A lift-off cover protects the knife motor of our slicing head. Something has to hold it.

Datum: front face of the spindle housing; y backward, x from the middle to the right as seen from behind, z up from the slide plate.
- The slide plate is flat, 107 wide, from y 7 to 165.
- The housing, 60 square and 79 long, is pulled down on the plate by four M5 screws at x ±22, y 29 and 53. You may lie between the two, up to 3 mm thick; the housing's height is set to match.
- The motor, 57 square, follows behind on the same axis.
- The cover's side walls are 107 apart inside. Two M5 hand screws per side enter at y 29 and 132, z 16.
- The motor's cables come up at x 35, y 112.

The cover comes off every night with greasy fingers, so the threads must last. Volume: 300 a year.

The four housing screws are already there, so the bracket lies under the housing and is clamped by them. It needs no screws of its own. A U folded from 2 mm 304 sheet does the job: its floor lies between plate and housing, and its two walls stand against the inside of the cover.

It is 107 mm wide, to match both the slide plate and the cover. From y 15 to 147 it reaches about 15 mm past both rows of hand screws. The walls are 26 mm high, which leaves 10 mm of metal above the screws' centres.

A thread cut in 2 mm sheet would soon wear out under daily use. The walls have 6.4 mm holes for pressed-in M5 nuts instead.

The motor is 3 mm smaller than the housing, so it clears the floor by 1.5 mm. The floor has 5.5 mm holes for the four screws and a 16 mm hole for the cables.

The part in CadQuery (millimetres):

```python
"""Cover bracket.

The origin is on the housing's axis, 13 mm in front of its front face; y points forward, x to the right as seen from behind, and the slide plate's top is at z = -32.
"""

import cadquery as cq

CLEAR = {3: 3.4, 4: 4.5, 5: 5.5, 6: 6.6, 8: 9, 12: 13}
CLINCH = {5: (6.4, 8.7, 2), 6: (8.7, 11, 4)}  # hole, body and height of a self-clinching nut

BACK_Y = -13
HOUSING_L = 79
MOTOR_Y = BACK_Y - HOUSING_L
SOCKET_X, SOCKET_BACK = 35, 33  # a motor's plug
SLIDE_HALF = 53.5
SLIDE_Z = -44
SLIDE_T = 12
HOUSING_BOLTS = [(x, y) for x in (-22, 22) for y in (-42, -66)]
COVER_SCREW_Y = (-42, -145)
COVER_SCREW_Z = -16
KNIFE_WIRE = (SOCKET_X, MOTOR_Y - SOCKET_BACK)

sole = SLIDE_Z + SLIDE_T
start, end, top = -160, -28, -6
t = 2
bend_radius = 2


def trough(half, bottom, radius):
    """A block from start to end along y, up to the top, with its two lower long edges rounded."""
    return (
        cq.Workplane("XY", origin=(0, (start + end) / 2, bottom))
        .box(2 * half, end - start, top - bottom, centered=(True, True, False))
        .faces("<Z")
        .edges("|Y")
        .fillet(radius)
    )


# Folded sheet
bracket = trough(SLIDE_HALF, sole, bend_radius + t).cut(trough(SLIDE_HALF - t, sole + t, bend_radius))

# Holes in the sole
floor = cq.Workplane("XY", origin=(0, 0, sole))
bracket = (
    bracket.copyWorkplane(floor)
    .pushPoints(HOUSING_BOLTS)
    .circle(CLEAR[5] / 2)
    .cutBlind(t)
    .copyWorkplane(floor)
    .pushPoints([KNIFE_WIRE])
    .circle(16 / 2)
    .cutBlind(t)
)

# Clinch nut holes through both sides
result = (
    bracket.copyWorkplane(cq.Workplane("YZ", origin=(-SLIDE_HALF, 0, 0)))
    .pushPoints([(y, COVER_SCREW_Z) for y in COVER_SCREW_Y])
    .circle(CLINCH[5][0] / 2)
    .cutBlind(2 * SLIDE_HALF)
)
```
